Valves and plugs stand on the deck of a robot's gripper and need a housing against knocks from the side. Yours is half of it: the front side and one end. A second half closes the other two sides.

The deck is 636 × 256 and 12 thick. From its underside, which is zero, the valves reach 74 up, and the frame above starts at 200. The front edge of the deck has M5 threads at ±280 from the middle, 6 up.

The front also carries a block, 80 wide, 36 high and 12 thick, centred 80 up. It has a 16 bore that must stay open, and M5 threads at ±28 that are screwed from inside. No working load reaches the housing, but it rides on the arm, so keep it light. Twenty a year.

A light housing with no working load is a job for thin sheet. Aluminium 5052 folds without cracking at a tight radius; here it is 2 mm with an inside radius of 2, laser-cut, bent once and painted.

The single bend makes an L: a front of 640 and an end that runs back over the deck's depth. The inside faces lie against the deck's edges, since 636 + 2 × 2 = 640. The end stops 2.5 short of the housing's full depth, which leaves room for the other half's wall and 0.5 of play.

At 100 high it covers the 74 mm valves and leaves 100 to the frame above. Two M5 screws hold it at the deck's edge, 560 apart.

For the block there is a 16 hole in line with its bore and two 5.5 holes for its screws. The front also has a rounded opening of 136 × 42.

CAD program (CadQuery, mm):

```python
"""Beam cover."""

import cadquery as cq

CLEAR = {3: 3.4, 4: 4.5, 5: 5.5, 6: 6.6, 8: 9, 10: 11, 12: 13.5, 16: 17.5, 20: 22}  # ISO 273 clearance holes

BEAM_X = 320
BEAM_Y = 130
BEAM_H = 100
BEAM_T = 2
GRIP_DECK_T = 12
BEAM_SCREWS = (-280, -120, 120, 280)
BOSS_Z = 80
BOSS_HOLE = 16
BOSS_SCREWS = (-28, 28)


def beam_cover():
    """The housing's front, which faces -y, and one end."""
    end_y = BEAM_Y - BEAM_T - 0.5
    sheet = (
        cq.Workplane("XY")
        .polyline([
            (-BEAM_X, end_y),
            (-BEAM_X, -BEAM_Y),
            (BEAM_X, -BEAM_Y),
            (BEAM_X, BEAM_T - BEAM_Y),
            (BEAM_T - BEAM_X, BEAM_T - BEAM_Y),
            (BEAM_T - BEAM_X, end_y),
        ])
        .close()
        .extrude(BEAM_H)
    )
    inner_bend = cq.selectors.NearestToPointSelector((BEAM_T - BEAM_X, BEAM_T - BEAM_Y, BEAM_H / 2))
    outer_bend = cq.selectors.NearestToPointSelector((-BEAM_X, -BEAM_Y, BEAM_H / 2))
    sheet = sheet.edges("|Z").edges(inner_bend).fillet(BEAM_T)
    sheet = sheet.edges("|Z").edges(outer_bend).fillet(2 * BEAM_T)

    window = front.center(0, (16 + 58) / 2).rect(2 * 68, 58 - 16).extrude(-BEAM_T).edges("|Y").fillet(16)
    screws = front.pushPoints([(x, GRIP_DECK_T / 2) for x in BEAM_SCREWS[::3]]).circle(CLEAR[5] / 2).extrude(-BEAM_T)
    return sheet.cut(window).cut(screws)


front = cq.Workplane("XZ", origin=(0, -BEAM_Y, 0))

boss_hole = front.pushPoints([(0, BOSS_Z)]).circle(BOSS_HOLE / 2).extrude(-BEAM_T)
boss_screws = front.pushPoints([(x, BOSS_Z) for x in BOSS_SCREWS]).circle(CLEAR[5] / 2).extrude(-BEAM_T)

result = beam_cover().cut(boss_hole).cut(boss_screws)
```
